- Holds one end of a standing gear pin in a moulded glass-filled nylon housing.
- Pin: 2 mm, ground to h6, hardened. It does not turn, and it is pushed in from the open side at assembly.
- Hole in the nylon: 3.57 mm across with a 0.3 lead-in, and 1.6 or 1.8 deep depending on the place. As moulded, its diameter varies by plus or minus 0.04 in the shallower hole and 0.05 in the deeper. In the shallower hole the bush must stand 0.2 proud, as the lowest gear's shank runs on its end.
- Sideways load: up to 120 N when the gears stall.
- It must stay put when the pin is pulled out for service.
- 60,000 a year, three to a gearbox.

The shallower hole, less its lead-in and a 0.1 chamfer at the foot, bears on 1.2 mm. Directly in the nylon, a 2 mm pin with 120 N on that length would press with 50 MPa, and the hole would creep. A bush of 3.7 outside lowers that to about 27 MPa, which comes only in a stall, and gives the pin a true metal hole.

It is brass, turned from bar, which suits 60,000 small round pieces. The outside is knurled, to bite into the nylon and stay when the pin is drawn. The knurl measures 3.70 over its tips. At 3.60 it would be only 0.03 larger than the hole's middle size, and in the widest hole, 3.62, it would be 0.02 loose and could come out with the pin; 3.70 leaves 0.08 of bite there. In the narrowest hole, 3.52, the tips bite 0.18, and the knurl's valleys, at 3.3 or less, leave room for the nylon that they push aside.

The bore is reamed to 2 H7. The pin stands still, so a close location fit is right, and running clearance would only add play to the gears. One end has a 0.1 chamfer outside to enter the nylon; the other has a 0.3 lead-in for the pin. Length is 1.8.

The part in CadQuery (millimetres):

```python
"""Pin bush. Knurled outside, to bite into the nylon; the knurl is drawn as a plain cylinder over its tips."""

import cadquery as cq

LEAD_IN = 0.3
EDGE = 0.1
BUSH_BORE = 2
BUSH_D = 3.7  # over the knurl's tips; its valleys are at 3.3 or less
BUSH_L = 1.8

bush = (
    cq.Workplane("XY")
    .circle(BUSH_D / 2)
    .extrude(BUSH_L)
    .faces("<Z")
    .edges()
    .chamfer(EDGE)
    .faces(">Z")
    .workplane()
    .hole(BUSH_BORE)
    .faces(">Z")
    .edges(cq.selectors.RadiusNthSelector(0))
    .chamfer(LEAD_IN)
)

result = bush
```
